Unground gears leave play in a robot's main joint. We want a thin second wheel that springs turn against the pinion's other flank.

It sits beside a wide wheel of module 2.5 with 100 teeth, and meshes with the same 17-tooth pinion at 146.25 mm. It turns on the wide wheel's 129.96 mm seat, in the 6 mm between that wheel's face and the inner ring of the main bearing. The inner ring turns with it. The outer ring, from 148 mm diameter outward, does not, and must not be touched.

Six springs of 230 N act on 6 mm pins at 104 mm radius, evenly spaced, the first in line with a tooth of the wide wheel; a seventh pin there, midway between the first two, limits the turn. The wheel must not wander off its seat. It moves by about a tenth of a millimetre, in oil. Yearly number: 80.

The springs give 6 × 230 × 0.104 = 144 N m, or 1,150 N at the teeth. On a 5 mm face that is about 1,150 / (5 × 2.5 × 0.45) = 205 MPa at the root, so 5 mm is enough in case-hardened 16MnCr5.

That leaves 1 mm to the bearing. A collar of 144 mm diameter and 0.7 mm height fills most of it, over the inner ring only. With 0.3 mm of play it keeps the wheel on its seat, and the toothed part is 1 mm clear of the outer ring, or 0.7 mm when the collar rests on the inner one.

The bore is 130 mm, a sliding fit. Seven 6 mm holes take the pins, which are pressed in. They are drilled turned by the mesh's play, so that pins and springs line up when the wheel bears on its flank.

A thin ring warps when it is quenched, so it is hardened in a quench press. Bore and sliding face are ground afterwards.

The model, in build123d:

```python
"""Main scissor."""

import math
from functools import cache
from build123d import *

def polar(radius, angle, centre=(0, 0)):
    return (centre[0] + radius * math.cos(math.radians(angle)), centre[1] + radius * math.sin(math.radians(angle)))


LEAD_IN = 0.5  # chamfer on shaft ends, spigots and seats
STAGES = {"first": (1.25, 18, 81), "second": (1.5, 17, 85), "third": (2.5, 17, 100)}  # module, pinion, wheel
BACKLASH = {1.25: 0.04, 1.5: 0.05, 2.5: 0.08}  # off each tooth, by module. The teeth are hobbed and hardened, not ground
SCISSORS = {"third": (5, 104, 6, -1), "second": (4, 42, 3, 1)}  # thickness; radius and number of the springs; the way they turn it, which leaves the arm's weight to the wide wheels
SCISSOR_PIN = (6, 14)
SCISSOR_PLAY = 0.3
RING = (90, 210, 25)
RING_LOW = -20
HUB_D = 130
WHEEL_FACE = (11, 41)
MACHINING = {}  # for each piece: its blank, and the list of what is drilled, tapped, bored and faced in it


def prism(face, low, high, frame=Location()):
    return frame * Solid.extrude(Pos(0, 0, low) * face, (0, 0, high - low))


def profile(points, chamfer=LEAD_IN):
    """Half the section of a round piece from (diameter, z) points, with its square outer corners chamfered."""
    points = [Vector(d / 2, 0, z) for d, z in points]
    triples = list(zip(points[-1:] + points, points, points[1:] + points[:1]))
    sense = sum(p.cross(b).Y for _, p, b in triples)
    result = []
    for a, p, b in triples:
        u, v = (p - a).normalized(), (b - p).normalized()
        size = min(chamfer, 0.4 * (p - a).length, 0.4 * (b - p).length)
        result += [p - u * size, p + v * size] if size and p.X > 0 and abs(u.dot(v)) < 0.01 and u.cross(v).Y * sense > 0 else [p]
    return Face(Wire.make_polygon(result))


def stepped(outside, inside=None, chamfer=LEAD_IN):
    """A profile from lists [z, diameter, z, diameter, ..., z] of the steps outside and inside."""
    walk = lambda steps: [(steps[k], z) for k in range(1, len(steps), 2) for z in (steps[k - 1], steps[k + 1])]
    return profile(walk(outside) + walk(inside or [outside[0], 0, outside[-1]])[::-1], chamfer)


def teeth(module, count):
    """The outline of a 20 degree involute gear, with a tooth on +x; its tips run on past the blank."""
    pitch = module * count / 2
    base, tip, root = pitch * math.cos(math.radians(20)), pitch + 1.15 * module, pitch - 1.25 * module
    involute = lambda r: math.tan(math.acos(min(base / r, 1))) - math.acos(min(base / r, 1))
    half = lambda r: math.degrees((math.pi / 2 * module - BACKLASH[module]) / 2 / pitch + involute(pitch) - involute(r))
    foot, edges = max(base, root), []
    for k in range(count):
        middle = 360 * k / count
        for side in (-1, 1):
            edges.append(Edge.make_three_point_arc(*(polar(r, middle + side * half(r)) for r in (foot, (foot + tip) / 2, tip))))
            if root < foot:
                edges.append(Edge.make_line(*(polar(r, middle + side * half(foot)) for r in (root, foot))))
        edges.append(Edge.make_line(polar(tip, middle - half(tip)), polar(tip, middle + half(tip))))
        edges.append(Edge.make_line(polar(root, middle + half(foot)), polar(root, middle + 360 / count - half(foot))))
    return Wire(edges)


def tip_d(module, count):
    return module * (count + 2)


def machine(piece, kind, places, cutter, **sizes):
    if not hasattr(piece, "blank"):
        piece.blank, piece.cuts = piece.part, []
    piece.cuts += [dict(kind=kind, at=place, **sizes) for place in places]
    add([place * cutter for place in places], mode=Mode.SUBTRACT, clean=False)


def bit(steps, above):
    return Solid.revolve(stepped([above, *steps], chamfer=0), 360, Axis.Z)


def drill(piece, places, diameter, depth, through=True, above=1):
    machine(piece, "drill", places, bit([diameter, -depth - through], above), d=diameter, depth=depth, through=through, above=above)


def hob(piece, module, count, low, high):
    cutter = prism(Face(Wire.make_circle(tip_d(module, count) / 2 + 1), [teeth(module, count)]), low, high)
    machine(piece, "teeth", [Location()], cutter, module=module, count=count, low=low, high=high)


def finished(piece):
    result = piece.part
    MACHINING[id(result)] = (getattr(piece, "blank", result), getattr(piece, "cuts", []))
    return result


def scissor_turn(stage):
    """How far the springs have turned a scissor wheel on its wide wheel: by the backlash of the stage."""
    module, _, count = STAGES[stage]
    return SCISSORS[stage][3] * math.degrees(2 * BACKLASH[module] / (module * count / 2))


def scissor_pins(stage, z):
    """The places of the pins, each with its spring along +y; the last has no spring, and stands in the limit hole."""
    _, radius, count, way = SCISSORS[stage]
    return [Rot(0, 0, 360 * k / count) * Pos(radius, 0, z) * Rot(0, 0, 180 * (way > 0)) for k in (*range(count), 0.5)]


def scissor(stage, top, bore, collar=()):
    """It is put on with the springs slack, turned until they press, and held there by its last pin. Its teeth are deburred to a lead-in."""
    (module, _, count), low = STAGES[stage], top - SCISSORS[stage][0]
    steps = [*collar, low, tip_d(module, count), top]
    with BuildPart() as wheel:
        revolve(stepped(steps, [steps[0], bore, top]), Axis.Z)
        drill(wheel, [Rot(0, 0, -scissor_turn(stage)) * at for at in scissor_pins(stage, top)], SCISSOR_PIN[0], top - low)
        hob(wheel, module, count, low - 1, top + 1)
    return finished(wheel)


@cache
def make_main_scissor():
    """Its collar runs over the main bearing's inner ring, which keeps it on."""
    return scissor("third", WHEEL_FACE[0], HUB_D, (RING_LOW + RING[2] + SCISSOR_PLAY, HUB_D + 14))


result = make_main_scissor()
```
